- Holds 8 litres of clean water in a floor-scrubbing robot, on the right half of its shelf
- Datum: the shelf's top face at the robot's middle; sizes run right, ahead or aft, and up
- Room: a second tank at 0; rails and straps at 148 right; a sheet box at 138 ahead; an upright bracket, 127.5 to 152.5 right, at 134 aft; the rear cover's inside, an arc of radius 257 centred 34 ahead
- Hoses need the space from 0 to 42 right, from 158 aft rearward, at full height. They are round, so beside the tank's body the corner at 42 right and 158 aft may have an 8 mm radius.
- Foam pads hold it 3.5 up; straps with 3.5 mm pads press on top, their undersides 207 up.
- Filler: 50 mm hole, 86 right, 160 aft, 223.5 up
- Outlet: 21 mm hole in the floor, 124 right, 112 ahead
- Level sensor: 17 mm hole in the front face, 119 right, 24 up
- Mild detergent; 3,000 a year

Eight litres must fill an awkward space, so the tank takes the room's own outline. Rotational moulding in HDPE makes that hollow shape in one piece from a cheap tool, which suits 3,000 a year.

The body is 200 mm high, the gap between the pads. In plan it runs from 3 to 147 mm right and from 135 mm ahead. At the rear it steps in to 126 mm to pass the bracket, follows the cover, and leaves a notch for the hoses.

With a 3.5 mm wall, about 415 cm² of plan and 193 mm of height remain inside: 8.0 litres. Full, the water presses on the floor with only 2 kPa.

Most plan corners have a 14 mm radius and the upper and lower edges 5.5 mm, so that powder reaches them evenly. A neck, 63 mm across, rises 20 mm to the filler. The three holes are cut after moulding, where their size matters for cap and seals.

CAD program (FreeCAD, mm):

```python
"""Clean tank. Its neck stands under a lid at the robot's rear, so with that lid off it is filled from straight above.

The origin lies on the floor under the robot's middle, 254.76 below the shelf's top face; -x is right, -y ahead and z up.
"""

import math
import FreeCAD as App
import Part
from FreeCAD import Vector

DOWN = Vector(0, 0, -1)
FORE = Vector(0, -1, 0)
PLATE = 4.76
SHELF_Z = 250
SHELF_TOP = SHELF_Z + PLATE
PAD_T = 5
PAD_SQUEEZE = 1.5
PAD_H = PAD_T - PAD_SQUEEZE
TANK_FRONT, TANK_HALF, TANK_H = -135, 147, 200
CLEAN_PLAN = [(-TANK_HALF, TANK_FRONT), (-3, TANK_FRONT), (-3, 156), (-46, 156), (-46, 215), (-90, 203, 60), (-126, 186), (-126, 130), (-TANK_HALF, 109)]  # 8 litres; both hoses run in its notch
CLEAN_WALL = 3.5
GROMMET_WALL = 2.5
TANK_Z = SHELF_TOP + PAD_H
TANK_TOP = TANK_Z + TANK_H
FILLER_AT, FILLER_D, NECK_TOP = (-86, 160), 50, TANK_TOP + 20
LEVEL_AT, LEVEL_D = [(-119, 279), (119, 420)], 12
WATER_X = -124
OUTLET_D = 16
OUTLET_AT = (WATER_X, -112)


def rod(at, way, d, length):
    """A cylinder from a point."""
    return Part.makeCylinder(d / 2, length, at, way)


def figure(points, r, inset, z):
    """A polygon at height z with rounded corners, made smaller all round; a third number is that corner's own radius.

    The points run anticlockwise.
    """
    corners = [Vector(p[0], p[1], z) for p in points]
    arcs = []
    for i, p in enumerate(points):
        radius = p[2] if len(p) > 2 else r
        before, corner, after = corners[i - 1], corners[i], corners[(i + 1) % len(corners)]
        u = (before - corner).normalize()
        v = (after - corner).normalize()
        half = u.getAngle(v) / 2
        inward = (u + v).normalize()
        centre = corner + inward * (radius / math.sin(half))
        reach = radius / math.tan(half)
        convex = (corner - before).cross(after - corner).z > 0
        scale = (radius - inset if convex else radius + inset) / radius
        start = centre + (corner + u * reach - centre) * scale
        middle = centre - inward * (radius * scale)
        end = centre + (corner + v * reach - centre) * scale
        arcs.append((start, middle, end))
    edges = []
    for i, (start, middle, end) in enumerate(arcs):
        edges.append(Part.Arc(start, middle, end).toShape())
        edges.append(Part.LineSegment(end, arcs[(i + 1) % len(arcs)][0]).toShape())
    return Part.Face(Part.Wire(edges))


def clean_skin(inset=0):
    """The tank as a solid, with a neck from its top."""
    skin = figure(CLEAN_PLAN, 14, inset, TANK_Z + inset).extrude(Vector(0, 0, TANK_H - 2 * inset))
    skin = skin.makeFillet(CLEAN_WALL + 2 - inset, [e for e in skin.Edges if e.BoundBox.ZLength < 0.01])
    root, tip = Vector(*FILLER_AT, TANK_TOP - inset), Vector(*FILLER_AT, NECK_TOP - inset)
    neck = Part.makeCylinder(FILLER_D / 2 + 6.5 - inset, tip.z - root.z, root)
    skin = skin.fuse(neck).removeSplitter()
    for centre, r in ((root, 1.5 + inset), (tip, CLEAN_WALL + 2 - inset)):
        rims = [e for e in skin.Edges if isinstance(e.Curve, Part.Circle) and e.CenterOfMass.distanceToPoint(centre) < 0.01]
        skin = skin.makeFillet(r, rims)
    return skin


PORTS = {  # on the tanks' outer faces, each with its way outward
    "level": [(Vector(x, TANK_FRONT, z), FORE) for x, z in LEVEL_AT],
    "outlet": [(Vector(*OUTLET_AT, TANK_Z), DOWN)],
}


def port(place, d, wall):
    """The hole for a fitting of diameter d in its grommet."""
    at, way = place
    return rod(at, way * -1, d + 2 * GROMMET_WALL, wall)


part = clean_skin().cut(clean_skin(CLEAN_WALL))
part = part.cut(rod(Vector(*FILLER_AT, NECK_TOP), DOWN, FILLER_D, CLEAN_WALL))
part = part.cut(port(PORTS["outlet"][0], OUTLET_D, CLEAN_WALL))
part = part.cut(port(PORTS["level"][0], LEVEL_D, CLEAN_WALL))

result = part
Part.show(result)
```
